The front of a robot's camera housing needs a dark strip that hides the sheet metal round two lenses and leaves one smooth face to wipe clean of dust. The housing is aluminium, 242 mm wide, and its upright front bends back into a sloping facet from 95 mm above its foot; the lenses look out at ±80 mm from the middle, 71.5 mm above the foot, each through a clear glass 15 mm across and 1 mm thick that is stuck to the same 0.5 mm foam layer as the strip. It carries no load but a wiping hand, works in the damp and ammonia of a poultry house, sees swings of about 40 K, and 20 are wanted a year.

Optical quality isn't needed here, because the cameras look through their own glasses. That frees the strip to be tinted acrylic, which withstands thin ammonia and is simply cut from sheet. Polycarbonate stands knocks better, but ammonia attacks it, so in a poultry house the strip would turn brittle and crack in time. Against knocks the acrylic has the wall behind it.

I make it 1 mm thick, the same as the glasses, so they lie flush and a cloth finds no step. It runs the full 242 mm of the housing and is 48 mm high. Centred on the lenses, its top edge comes to 95.5 mm, just where the wall begins to bend back.

Heat decides the holes. Acrylic grows about 47 millionths per kelvin more than aluminium. Over 40 K that is 0.15 mm at a lens 80 mm from the middle. Holes of 15.4 mm leave 0.2 mm round each glass, so the strip doesn't push on them. At the ends the movement is 0.23 mm, which the foam takes in shear. No screws are needed.

CAD program (build123d, mm):

```python
"""Camera window, cut from tinted acrylic, because ammonia attacks polycarbonate. A clear glass lies flush in each of its holes, so the whole face wipes clean.

Drawn flat: the origin lies midway between the lenses, 71.5 mm above the housing's foot, y points up the housing, and z = 0 is the face on the foam.
"""

from build123d import *

CAMERA_W = 242
WINDOW_H = 48
LENS_Y = 80
WINDOW_T = 1
GLASS_D, GLASS_PLAY = 15, 0.2


def window_outline(hole):
    with BuildSketch(mode=Mode.PRIVATE) as outline:
        Rectangle(CAMERA_W, WINDOW_H)
        with GridLocations(2 * LENS_Y, 0, 2, 1):
            Circle(hole / 2, mode=Mode.SUBTRACT)
    return outline.sketch


with BuildPart() as window:
    extrude(window_outline(GLASS_D + 2 * GLASS_PLAY), amount=WINDOW_T)

result = window.part
```
